- Shaft of a servo motor: 45 Nm peak, 3,000 rpm, 400 a year.
- Positions from the flange face, rearward positive.
- Front end: 24 × 50 mm, M8 centre thread, gripped by a clamp coupling without a key.
- Seal for 30 mm, 0 to 10; its track needs a hard surface.
- Locating ball bearing 30 × 62 × 16, 12 to 28.
- Brake hub: bore 35, 57 to 81, key 10 × 8 × 20, 40 Nm; 0.5 mm shims on both sides.
- Rotor pack: bore 38, 110 to 282, shrunk on.
- Rear bearing: bore 25, 310 to 325.
- Resolver rotor: bore 12, 329 to 345, held by an M10 × 0.75 nut.
- The turning parts weigh about 7 kg; the air gap is 0.6 mm.

Parts come on from both ends, so the shaft is thickest in the middle. A 43 mm collar from 81.5 to 110 mm stops the brake hub on one side and the rotor pack on the other, and every seat steps down from there.

At 45 Nm the 24 mm end sees only 17 MPa, so turned C45 is strong enough. It can also be induction-hardened where the seal runs. Stiffness is ample too: 70 N midway between bearings 298 mm apart bends a 38 mm shaft by about 0.002 mm, nothing beside the air gap.

The seal track is 29.90 ± 0.02 mm, so the 30 mm bearing passes over it without scratching. It can't be much smaller: a lip seal's track is h11, which at 30 mm means 29.87 to 30.00 mm, and a track of 29.85 mm would miss that by 0.02 mm. The bearing seats are ground 0.01 mm oversize. Three circlip grooves hold the front bearing, the brake hub and the rotor pack. The front end stays plain, because a clamp grips best on an uncut cylinder.

The model, in build123d:

```python
"""Motor shaft."""

from build123d import *

EDGE = 0.5
BALL_FIT = 0.01
SHRINK_FIT = 0.04  # steel on steel, both ground
TRACK_RELIEF = 0.1  # the seal's track is this much under 30, so that the bearing passes over it; h11 allows 0.13
PITCH = {3: 0.5, 4: 0.7, 5: 0.8, 6: 1, 8: 1.25, 10: 1.5, 12: 1.75, 16: 2}
TAP_DRILL = {3: 2.5, 4: 3.3, 5: 4.2, 6: 5, 8: 6.8, 10: 8.5, 12: 10.2, 16: 14}
RUN_OUT = 1.6  # pitches of plain hole under a thread
SHIM = 0.5
FRONT_BEARING, REAR_BEARING = (30, 62, 16), (25, 52, 15)  # 6206 and 6205
MOTOR_SEAL = (30, 62, 10)
BRAKE_KEY = (10, 8, 20, 5, 3.3)
RESOLVER_NUT = (10, 20, 9, 0.75)  # KMK 0: thread, outside, width, pitch
SHAFT_CLIP, BRAKE_CLIP, ROTOR_CLIP = (28.6, 35.6, 1.5, 1.6), (33, 40.8, 1.5, 1.6), (36, 44.4, 1.75, 1.85)  # DIN 471
SHAFT_END = (24, 50)  # IEC 60072, j6
SHIELD_L = 59
FRONT_HUB_L = 40
FRONT_BEARING_X = 12
BRAKE_BORE = 35
BRAKE_L = 30
BRAKE_HUB_L = 24
BRAKE_SPIGOT = (62, 2.5)
BRAKE_X, BRAKE_BACK = FRONT_HUB_L, 11
BRAKE_HUB_X = BRAKE_X + BRAKE_L + BRAKE_BACK  # shims before and behind the hub set the brake's own air gap
BRAKE_RECESS_X = BRAKE_X - BRAKE_SPIGOT[1] - 0.5
FRONT_BORE = [(FRONT_BEARING[1], 0, FRONT_BEARING_X + FRONT_BEARING[2]), (55, FRONT_BEARING_X + FRONT_BEARING[2], BRAKE_RECESS_X), (BRAKE_SPIGOT[0], BRAKE_RECESS_X, BRAKE_X)]
BODY_L = 262
REAR_X = SHIELD_L + BODY_L
REAR_BEARING_Z = -11
SPRING_GAP = 2
RESOLVER = (12, 37, 16)
RESOLVER_Z = 8
SPRING_FLOOR = REAR_BEARING_Z + REAR_BEARING[2] + SPRING_GAP
RESOLVER_TOP = RESOLVER_Z + RESOLVER[2]
STACK_X = 116
STACK_L = 160
CORE_BORE = 38
DISC_T = 6
ROTOR_END = STACK_X + STACK_L + DISC_T
MOTOR_THREAD = (8, 19)
MOTOR_SHAFT = [(SHAFT_END[0], -SHAFT_END[1], -1), (MOTOR_SEAL[0] - TRACK_RELIEF, -1, 8), (FRONT_BEARING[0] + BALL_FIT, 8, FRONT_BORE[0][2]), (BRAKE_BORE - 0.02, FRONT_BORE[0][2], BRAKE_HUB_X + SHIM),
               (43, BRAKE_HUB_X + SHIM, STACK_X - DISC_T), (CORE_BORE + SHRINK_FIT, STACK_X - DISC_T, ROTOR_END + 6), (32, ROTOR_END + 6, REAR_X + REAR_BEARING_Z),
               (REAR_BEARING[0] + BALL_FIT, REAR_X + REAR_BEARING_Z, REAR_X + SPRING_FLOOR - 1), (18, REAR_X + SPRING_FLOOR - 1, REAR_X + RESOLVER_Z),
               (RESOLVER[0] - 0.02, REAR_X + RESOLVER_Z, REAR_X + RESOLVER_TOP - 3), (RESOLVER_NUT[0], REAR_X + RESOLVER_TOP - 3, REAR_X + RESOLVER_TOP + RESOLVER_NUT[2] + 1)]
BRAKE_KEY_X = BRAKE_HUB_X - BRAKE_HUB_L / 2
SHAFT_CLIP_X, BRAKE_CLIP_X, ROTOR_CLIP_X = FRONT_BEARING_X - SHAFT_CLIP[2], BRAKE_HUB_X - BRAKE_HUB_L - SHIM - BRAKE_CLIP[2], ROTOR_END + 0.2
CLIP_GROOVES = [(SHAFT_CLIP, SHAFT_CLIP_X), (BRAKE_CLIP, BRAKE_CLIP_X), (ROTOR_CLIP, ROTOR_CLIP_X + ROTOR_CLIP[2] - ROTOR_CLIP[3])]
DOWN = (Align.CENTER, Align.CENTER, Align.MAX)


def contour(steps, inside=False, edge=EDGE, blind=None):
    """Points (r, z) along a stepped shaft or bore, with a lead-in on each corner that stands out. blind: the closed end, 0 or -1."""
    way, points = -1 if inside else 1, []
    for k, (d, z0, z1) in enumerate(steps):
        for z, other, along, end in ((z0, k - 1, 1, 0), (z1, k + 1, -1, -1)):
            rise = way * (d - steps[other][0]) / 2 if 0 <= other < len(steps) else 0 if blind == end else 2 * edge
            c = min(edge, rise / 2)
            points += [(d / 2 - way * c, z), (d / 2, z + along * c)][::along] if c > 0 else [(d / 2, z)]
    return points


def half_section(points):
    with BuildSketch(Plane.XZ) as sketch:
        with BuildLine():
            Polyline(*points, close=True)
        make_face()
    return sketch.sketch


def to_axis(points):
    return half_section([(0, points[0][1]), *points, (0, points[-1][1])])


def turn(steps, edge=EDGE, mode=Mode.ADD):
    revolve(to_axis(contour(steps, edge=edge)), Axis.Z, mode=mode)


def ring(inner, outer, z0, z1, mode=Mode.ADD):
    revolve(half_section([(inner / 2, z0), (outer / 2, z0), (outer / 2, z1), (inner / 2, z1)]), Axis.Z, mode=mode)


def blind_hole(d, depth):
    Cylinder(d / 2, depth, align=DOWN, mode=Mode.SUBTRACT)


def tapped_hole(d, depth):
    blind_hole(d, depth)
    blind_hole(TAP_DRILL[d], depth + RUN_OUT * PITCH[d])


def key_seat(key, shaft, z):
    with BuildSketch(Plane.YZ.offset(shaft / 2 - key[3])) as sketch:
        with Locations((0, z)):
            SlotOverall(key[2], key[0], rotation=90)
    return sketch.sketch


with BuildPart() as shaft:
    turn(MOTOR_SHAFT)
    for clip, x in CLIP_GROOVES:
        ring(*clip[:2], x, x + clip[3], Mode.SUBTRACT)
    extrude(key_seat(BRAKE_KEY, BRAKE_BORE, BRAKE_KEY_X), BRAKE_KEY[1], mode=Mode.SUBTRACT)
    with Locations(Location((0, 0, -SHAFT_END[1]), (180, 0, 0))):
        tapped_hole(*MOTOR_THREAD)

result = shaft.part
```
